A microscope's operator changes the colour of its light by pushing in a glass filter, 20 mm across and 2 mm thick, or taking it right out by hand. The holder slides into a pocket 20 mm wide, 32 mm high and 64 mm deep with 5.5 mm corner radii. Measured from the pocket's mouth, the light crosses its width 48 mm in, at mid-height, and a 3 mm spring ball stands up to 0.7 mm out of one of the 32 mm high walls, 13 mm in and also at mid-height. The ball presses with 3 to 6 N. A 50 W lamp nearby keeps the place warm, stray reflections are unwelcome, and we build 12 a year.

The pocket sets the section, so the holder is a plain bar of 19.9 x 31.9 mm with the same 5.5 mm corners: 0.05 mm of play on each side lets it slide without rattling. It is 70 mm long. Pushed home against the pocket's end, it stands 6 mm out, enough for two fingers.

Aluminium 6061 takes the lamp's warmth and is milled from block; black anodising dulls reflections. An 18 mm hole passes the light. From one side it is opened to 20.1 mm as far as the bar's middle, which leaves a ledge where the filter is cemented, well protected from fingers.

A 2.5 mm dimple in the other side meets the spring ball when the holder is home, so the operator feels the place and the holder stays there.

CAD program (CadQuery, mm):

```python
"""Filter holder, as it stands when pushed home.

The origin lies on the light's axis, midway across the pocket's width.
x runs along the light, y into the pocket and z up; the pocket's mouth is at y = -48.
"""

import math
import cadquery as cq

POINT = math.tan(math.radians(31)) / 2
DIMPLE = 2.5
FILTER_CLICK = -35
ADAPTER_HALF = 48
FILTER_W = 20
FILTER_H = 32
FILTER_END = 16
FILTER_D = 20


def drilling(d, depth, origin):
    """Blind hole along +x that ends in the drill's point."""
    return (
        cq.Workplane("XY", origin=origin)
        .polyline([(0, 0), (0, d / 2), (depth, d / 2), (depth + POINT * d, 0)])
        .close()
        .revolve(360, (0, 0, 0), (1, 0, 0))
    )


def make_filter_holder():
    # A rectangle with round corners, extruded to the front
    holder = (
        cq.Workplane("XZ", origin=(0, FILTER_END, 0))
        .rect(FILTER_W - 0.1, FILTER_H - 0.1)
        .extrude(FILTER_END + ADAPTER_HALF + 6)
        .edges("|Y")
        .fillet(5.5)
    )
    side = cq.Workplane("YZ", origin=(FILTER_W / 2, 0, 0))
    return (
        holder
        .cut(drilling(DIMPLE, 1.5, (-FILTER_W / 2, FILTER_CLICK, 0)))
        .cut(side.circle((FILTER_D - 2) / 2).extrude(-FILTER_W))
        .cut(side.circle((FILTER_D + 0.1) / 2).extrude(-FILTER_W / 2))
    )


result = make_filter_holder()
```
